A robot's base has a sliding end stop, and this is the rail it slides on. One per robot, 300 a year.

Two cast iron lugs hold the rail's ends. Their inner faces are 308 mm apart and their outer faces 352 mm, and they can be bored to suit you. A steel slider, 50 mm long, runs between them, 57 mm each way from the middle. Ring buffers and folding sleeves slip over the rail at both ends and will be sized to it.

In a crash the slider is pushed along the rail at a point 42 mm above its axis. The force is 26 kN for an instant, then 13.5 kN while a sleeve folds and lets the slider up to 43 mm farther. The rail must not rust fast to the slider or wear loose, and everything on it has to be threaded on as it goes in through the lugs.

The push is off the axis, so it bends the rail: 26 kN × 42 mm = 1,090 Nm. With the slider near one end, about two thirds of that, 730 Nm, acts in the bar. At 25 mm diameter the stress is 730 / 1.53 cm³, or about 480 MPa for an instant. While the sleeve folds, the slider moves on toward the lug and the share grows to four fifths: 13.5 kN × 42 mm × 0.8 = 450 Nm, or about 300 MPa. A 20 mm bar would see almost twice as much.

I take hardened, ground shaft steel, which comes with the surface a slider needs. It isn't stainless, so it must be kept greased against rust. Its skin is too hard for a common saw, so it is cut to 352 mm with an abrasive wheel, flush with the lugs' outer faces, and its ends are ground with 0.6 mm chamfers to lead it through.

The bar is plain from end to end, so slider, buffers and sleeves can be threaded on. Such bar is sold at 25 mm, so it is ground once more, to 24.95 mm, which leaves 0.05 mm in 25 mm bores for retaining compound in the lugs and for sliding between them. The first crash test should check it for a bend.

CAD program (FreeCAD, mm):

```python
"""Stop rod."""

import FreeCAD as App
import Part
from FreeCAD import Vector

bond = 0.05  # the play of a seat that takes retaining compound, or in which a bearing floats
lead_in = 0.6

rod_d = 25
slider_size, slider_travel, ring_buffer = (34, 50), 57, (40, 12)
crush_sleeve = (rod_d + 1, 30, 60)  # bore, outside, length
rod_lug = (slider_size[1] / 2 + slider_travel + ring_buffer[1] + crush_sleeve[2], 22)  # where it begins, and its thickness
rod_half = sum(rod_lug)
rod_seat = (rod_d - bond, -rod_half, rod_half)  # ground

rod = Part.makeCylinder(rod_seat[0] / 2, rod_seat[2] - rod_seat[1], Vector(0, 0, rod_seat[1]))
rims = [e for e in rod.Edges if isinstance(e.Curve, Part.Circle)]
rod = rod.makeChamfer(lead_in, rims)

result = rod
Part.show(result)
```
